Under the plastic deck of a cart, this plate carries the push handle and a removable lid. The deck slopes 24°; sizes are from the lid's centre, y uphill. The lid is 360 × 192 mm and drops into the deck, held by magnets at (±150, ±62). Its buttons at (−94, 0, 94; −66) have nuts up to 22 mm across, and a post passes its 46 × 60 opening at (0, 7). A flat tool pries it up through gaps of 27 × 3.6 at (±111, −96). Hand slots of 124 × 34 lie at (±84, −148). Two 10 mm steel cheeks at x = ±62 support the plate from y = −26 uphill. Someone may lean on the handle with 500 N at y = −171. Quantity: 200 yearly.

The handle overhangs the cheeks by 145 mm along the slope, 133 mm level, so the lean makes 66 N m at their edge. Plastic alone would be a poor beam there, and the lid's magnets want iron. I use 5 mm S235, laser-cut and painted.

A lean on the middle of the handle crosses the bridge between the hand slots, about 50 mm wide: 15,000 / (50 × 5² / 6) = 72 MPa. Across the three button openings it is 46 MPa on average. Yield is 235. Behind each slot the strip is only 9 mm wide, so a one-handed lean there needs a test.

Four countersunk M4 screws enter the cheeks at y = −12 and 73. The plate bends between the pairs, so the lower pair, 14 mm from the cheeks' edge, takes nearly all the pull: 66,000 / 14 / 2 = 2,400 N each. A one-handed lean at x = 84 falls outside the cheeks and can put up to 66,000 × 146 / 124 / 14 = 5,600 N on one screw. Class 8.8 screws with these heads break at about 5,600 N, so these must be class 12.9, which break at about 8,500 N. Countersinks keep the top flat under the lid.

The plate reaches 11 mm past the lid on both sides and uphill, as a ledge to bond to the deck. It is cut away under the pry notches and round the post.

CAD program (build123d, mm):

```python
"""Deck plate. Bonded under the deck and screwed to the cheeks. It carries the handle and the lid, and is open under the pry notches"""

from build123d import *

SLOT_X = 84
SLOT_V = 29
SLOT_L = 124
SLOT_W = 34
GRIP_PLAN = (364, 56)
GRIP_REAR = 3
GRIP_TAPER = 12
GRIP_R = 40
LID_W = 360
LID_L = 192
LID_V = 177
NOTCH_X = 111
NOTCH_W = 27
BUTTON_X, BUTTON_V = 94, 111
POST_HOLE, POST_HOLE_V = (46, 60), 184
DECK_PLATE_T = 5
DECK_PLATE_LAP = 11
DECK_SCREW_V = (165, 250)
BUTTON_WAY = (32, 46)
CHEEK_X = 62
CLEAR = {2.5: 2.9, 3: 3.4, 4: 4.5, 5: 5.5, 6: 6.6, 8: 9, 12: 13}
CSK_HEAD = 2.24


def on_face(points, z):
    return [Pos(x, y, z) for x, y in points]


def drill(places, diameter, depth, above=0.0):
    """Holes that run down the Z axis of each place."""
    with Locations(*[place * Pos(0, 0, (above - depth) / 2) for place in places]):
        Cylinder(diameter / 2, depth + above, mode=Mode.SUBTRACT)


def countersink(places, size, depth, above=0.0):
    """Clearance holes with seats for ISO 10642 heads."""
    head = CSK_HEAD * size
    drill(places, CLEAR[size], depth)
    if above:
        drill(places, head, 0, above)
    with Locations(*[place * Pos(0, 0, -head / 4) for place in places]):
        Cone(0, head / 2, head / 2, mode=Mode.SUBTRACT)


def rounded_outline(corners, plane=Plane.XY):
    """A closed outline from (x, y, corner radius)."""
    with BuildSketch(plane) as sketch:
        with BuildLine():
            Polyline(*[c[:2] for c in corners], close=True)
        make_face()
        for x, y, radius in corners:
            if radius:
                fillet(sketch.vertices().sort_by_distance((x, y, 0))[0], radius)
    return sketch.sketch


def slab(width, length, radius, z0, z1, at=(0, 0), mode=Mode.ADD):
    with BuildSketch(Plane.XY.offset(z0)) as sketch:
        with Locations(at):
            RectangleRounded(width, length, radius)
    extrude(sketch.sketch, amount=z1 - z0, mode=mode)


def slot_sketch(plane):
    with BuildSketch(plane) as sketch:
        with Locations((-SLOT_X, SLOT_V), (SLOT_X, SLOT_V)):
            SlotOverall(SLOT_L, SLOT_W)
    return sketch.sketch


BUTTONS = [(x, BUTTON_V - LID_V) for x in (-BUTTON_X, 0, BUTTON_X)]
DECK_SCREWS = [(x, v - LID_V) for x in (-CHEEK_X, CHEEK_X) for v in DECK_SCREW_V]

half, rear, front, end = LID_W / 2 + DECK_PLATE_LAP, GRIP_REAR - LID_V, LID_L / 2 + DECK_PLATE_LAP, GRIP_PLAN[0] / 2 - GRIP_TAPER
right = [(end, rear, GRIP_R), (half, rear + (half - end) * GRIP_PLAN[1] / GRIP_TAPER, 200), (half, front, 60)]
with BuildPart() as plate:
    extrude(rounded_outline(right + [(-x, y, radius) for x, y, radius in right[::-1]]), amount=-DECK_PLATE_T)
    extrude(slot_sketch(Plane(Pos(0, -LID_V))), amount=-DECK_PLATE_T, mode=Mode.SUBTRACT)
    for x, y in BUTTONS:
        slab(*BUTTON_WAY, 12, -DECK_PLATE_T, 0, (x, y + 5), Mode.SUBTRACT)
    for x in (-NOTCH_X, NOTCH_X):
        slab(NOTCH_W, 10, 3, -DECK_PLATE_T, 0, (x, -LID_L / 2), Mode.SUBTRACT)
    slab(POST_HOLE[0] + 8, POST_HOLE[1] + 8, 20, -DECK_PLATE_T, 0, (0, POST_HOLE_V - LID_V), Mode.SUBTRACT)
    countersink(on_face(DECK_SCREWS, 0), 4, DECK_PLATE_T)

result = plate.part
```
